An oil-filled machine housing has a front inspection opening 108 wide and 90 high, with 12 mm corners, in a flat machined seat of 152 × 134 mm. This part closes it without leaking, and comes off for service by four M6 screws at 128 × 110 about the opening's middle. Oil at no pressure stands up to 28 below that middle and splashes above it. The part also carries a press-in round oil gauge, Ø32, centred on the oil level, and a 99 × 55 nameplate centred 19 above the middle on four 2 mm pins at 93 × 49. We need 150 a year, at low cost.

The seat is flat and the oil has no pressure, so a flat plate is enough. I laser-cut it from 6 mm S235, 150 × 132, and blacken it; a casting would need a pattern and still need facing.

The oil covers the bottom of the opening, so I seal with an O-ring and let the plate seat metal to metal. The groove in the back is 3 wide and 1.5 deep, which squeezes a 2 mm cord by 25%. Its middle runs 17.5 from the plate's edge: outside the opening and inside the screws, so the screw holes stay dry.

The gauge hole is bored to Ø32 after cutting, because a press fit needs a truer wall than a laser leaves. A 0.4 chamfer starts the gauge. The pin holes are 4.2 deep and stop 1.8 short of the back, so they can't leak.

The model, in OpenSCAD:

```openscad
// Front cover.

$fn = 96;

CLEAR_6 = 6.6;
BROW_R = 12;
PLATE_T = 6;
PLATE_EDGE = 11;
WINDOW_EDGE = 21;
PLATE_GROOVE = [3, 1.5];  // a cover seats metal to metal, with an O-ring in its back: the groove's width and depth
PLATE_GROOVE_EDGE = 17.5;  // the groove's middle from the edge
FRONT_COVER = [150, 132, 118];
GLASS_Z = 90;
GLASS_D = 32;
GLASS_LEAD = 0.4;
NAMEPLATE_Z = 137;
NAMEPLATE_PINS = [93, 49];
PIN_HOLE = [2, 4.2];
eps = 0.01;

module corners(across, up) {
    for (j = [1, -1], i = [-1, 1])
        translate([i * across / 2, j * up / 2]) children();
}

module rounded_rectangle(width, height, r) {
    offset(r = r) square([width - 2 * r, height - 2 * r], center = true);
}

module cover_outline(cover) {
    difference() {
        rounded_rectangle(cover[0], cover[1], 3);
        corners(cover[0] - 2 * PLATE_EDGE, cover[1] - 2 * PLATE_EDGE)
            circle(d = CLEAR_6);
    }
}

// What the middle of a cover's groove encloses, all round its window
module groove_plan(cover, grow = 0) {
    inset = PLATE_GROOVE_EDGE - grow;
    rounded_rectangle(cover[0] - 2 * inset, cover[1] - 2 * inset, BROW_R + WINDOW_EDGE - inset);
}

module cover_plate(cover) {
    width = PLATE_GROOVE[0];
    depth = PLATE_GROOVE[1];
    difference() {
        linear_extrude(PLATE_T) cover_outline(cover);
        // the O-ring's groove
        translate([0, 0, -eps])
            linear_extrude(depth + eps)
                difference() {
                    groove_plan(cover, width / 2);
                    groove_plan(cover, -width / 2);
                }
    }
}

difference() {
    cover_plate(FRONT_COVER);

    // the glass's hole, with its lead-in
    translate([0, GLASS_Z - FRONT_COVER[2], 0]) {
        translate([0, 0, -eps])
            cylinder(d = GLASS_D, h = PLATE_T + 2 * eps);
        translate([0, 0, PLATE_T - GLASS_LEAD - eps])
            cylinder(r1 = GLASS_D / 2 - eps, r2 = GLASS_D / 2 + GLASS_LEAD + eps, h = GLASS_LEAD + 2 * eps);
    }

    // the nameplate's pin holes
    translate([0, NAMEPLATE_Z - FRONT_COVER[2], PLATE_T - PIN_HOLE[1]])
        corners(NAMEPLATE_PINS[0], NAMEPLATE_PINS[1])
            cylinder(d = PIN_HOLE[0], h = PIN_HOLE[1] + eps);
}
```
